A folding arm must snap open and shut, and this is the fixed half of its detent. z runs up the hinge axis from the underside of the arm's root, in mm.

Below is a plastic hull boss, Ø11.4, its top at z −0.3. An M2×3 screw comes up through 1.2 of plastic, whose upper face is at z −3.4. The seat must not turn or work loose in the plastic.

Above, the arm's steel barrel turns round it with a bore of 5.5. A sliding cam with two opposite ridges, 0.9 high, presses down with 34 to 51 N; its underside is to ride between z 2.1 and 2.8. The hinge pin's knurled stub, Ø2.54, is pressed in from above and ends at z −1.1.

The arms swing 114° or 120° between stops, to the left or the right. At both stops the detent must still push the arm onward. Torque reaches 0.2 N m; in a hard landing the barrel pushes sideways with 360 N. One design for all four arms; 120,000 a year.

A ridge sliding under 51 N wears plastic, so the seat is steel with a hardened cam face. Metal injection moulding forms the notches and the foot together; only the M2 thread is cut afterwards, and the foot stays soft.

The notches lie 128° apart, 64° to each side of the middle. With 120° between stops each notch is 4° beyond the stop, so the cam rests on its ramp and keeps pushing. On the 114° arms one end is 10° beyond, still within the 16° ramp. The notches come in opposite pairs and are symmetrical, so the seat fits either way round and on both sides.

The foot is oblong, 5.6 × 8.4 mm, so it can't turn. Its lower part tapers by 0.35 mm a side, and the screw draws it tight into its pocket with 1.8 mm of thread. A journal of 5.45 mm guides the barrel up to z 1.9. The 360 N there need a drop test.

The part in build123d (millimetres):

```python
"""Cam seat."""

import functools
import math
from build123d import *

REAR_FOLD = 120
PIN_PLAY = 0.05
STUB_D = 2.5
PIN_END = -1.1
BARREL_BORE = 5.5
CAM_D = 5.3
CAM_LIFT = 0.9
LOBE_TIP, LOBE_RAMP, CAM_LEAD = 5, 16, 4  # degrees; the notches lie past both stops by CAM_LEAD or more, so the spring presses the arm against them
SEAT_W, SEAT_L, SEAT_TAPER, SEAT_FOOT, SEAT_SHIM, SEAT_H, SEAT_TURN = 5.6, 8.4, 0.35, -3.4, 0.3, 1.9, REAR_FOLD / 2
X = Plane.YZ


def outline(corners, z=0.0, inset=0.0):
    """A closed wire through anticlockwise corners (x, y, radius), moved in by inset."""
    points, ends = [Vector(x, y, z) for x, y, _ in corners], []
    for k, corner in enumerate(points):
        u, v = (corner - points[k - 1]).normalized(), (points[(k + 1) % len(points)] - corner).normalized()
        turn = math.atan2(u.cross(v).Z, u.dot(v))
        tip = corner + Vector(-u.Y - v.Y, u.X + v.X) * (inset / (1 + u.dot(v)))
        radius = corners[k][2] and max(corners[k][2] - inset * math.copysign(1, turn), 0.2)
        run = radius * math.tan(abs(turn) / 2)
        crown = tip + (v - u).normalized() * (radius / math.cos(turn / 2) - radius) if radius else None
        ends.append((tip - u * run, crown, tip + v * run))
    edges = []
    for k, (start, crown, end) in enumerate(ends):
        edges += [Edge.make_three_point_arc(start, crown, end)] if crown is not None else []
        edges.append(Edge.make_line(end, ends[(k + 1) % len(ends)][0]))
    return Wire(edges)


def flipped(corners):
    """The same outline on the other side of x = 0."""
    return [(-x, y, r) for x, y, r in reversed(corners)]


def both(half):
    """A whole outline from its +x half."""
    return half + flipped([c for c in half if c[0]])


def oblong(x0, x1, y0, y1, r=0.0):
    (x0, x1), (y0, y1) = sorted((x0, x1)), sorted((y0, y1))
    return [(x0, y0, r), (x1, y0, r), (x1, y1, r), (x0, y1, r)]


def ruled(*wires):
    return Solid.make_loft(list(wires), ruled=True)


def slab(corners, *levels):
    """A ruled body through one outline at levels (z, inset)."""
    return ruled(*(outline(corners, z, inset) for z, inset in levels))


def post(x, y, z0, z1, d, slope=0.0):
    """A round pin, d across at z0, that narrows toward z1 by slope."""
    at, length = Plane((x, y, z0), (1, 0, 0), (0, 0, z1 - z0)), abs(z1 - z0)
    return Solid.make_cone(d / 2, d / 2 - slope * length, length, at) if slope else Solid.make_cylinder(d / 2, length, at)


def cut(*solids):
    add(list(solids), mode=Mode.SUBTRACT)


def seat_foot(z=0.0):
    """The tapered foot of a cam seat, under an arm's root at z. It enters its pocket up to 5 degrees askew, and its screw draws it round and tight."""
    return slab(oblong(-SEAT_W / 2, SEAT_W / 2, -SEAT_L / 2, SEAT_L / 2, 1.6), (z + SEAT_FOOT, SEAT_TAPER), (z - SEAT_SHIM - 0.5, 0), (z - SEAT_SHIM / 2, 0))


def lobes(z, *angles):
    """Pairs of opposite ridges that hang from z. Their flanks are radial, and rise at 57 degrees half way out."""
    tip, root = (math.tan(math.radians(angle)) for angle in (LOBE_TIP, LOBE_TIP + LOBE_RAMP * (1 + 0.1 / CAM_LIFT)))
    ridge = ruled(*(X * outline(both([(r * tip, z - CAM_LIFT, 0), (r * root, z + 0.1, 0)]), r) for r in (1, CAM_D / 2 + 1)))
    return [ridge.rotate(Axis.Z, angle + turn) for angle in angles for turn in (0, 180)]


@functools.cache
def make_cam_seat(bore=2):
    """The fixed half of the hinge's cam pair, tapped M2 from below. It and the cam are the same either way round."""
    with BuildPart() as seat:
        add([seat_foot(), post(0, 0, -SEAT_SHIM, SEAT_H, BARREL_BORE - PIN_PLAY)])
        cut(*lobes(SEAT_H, SEAT_TURN + CAM_LEAD, -SEAT_TURN - CAM_LEAD), post(0, 0, PIN_END - 0.1, SEAT_H + 1, STUB_D), post(0, 0, SEAT_FOOT - 1, 0, bore))
    return seat.part


result = make_cam_seat()
```
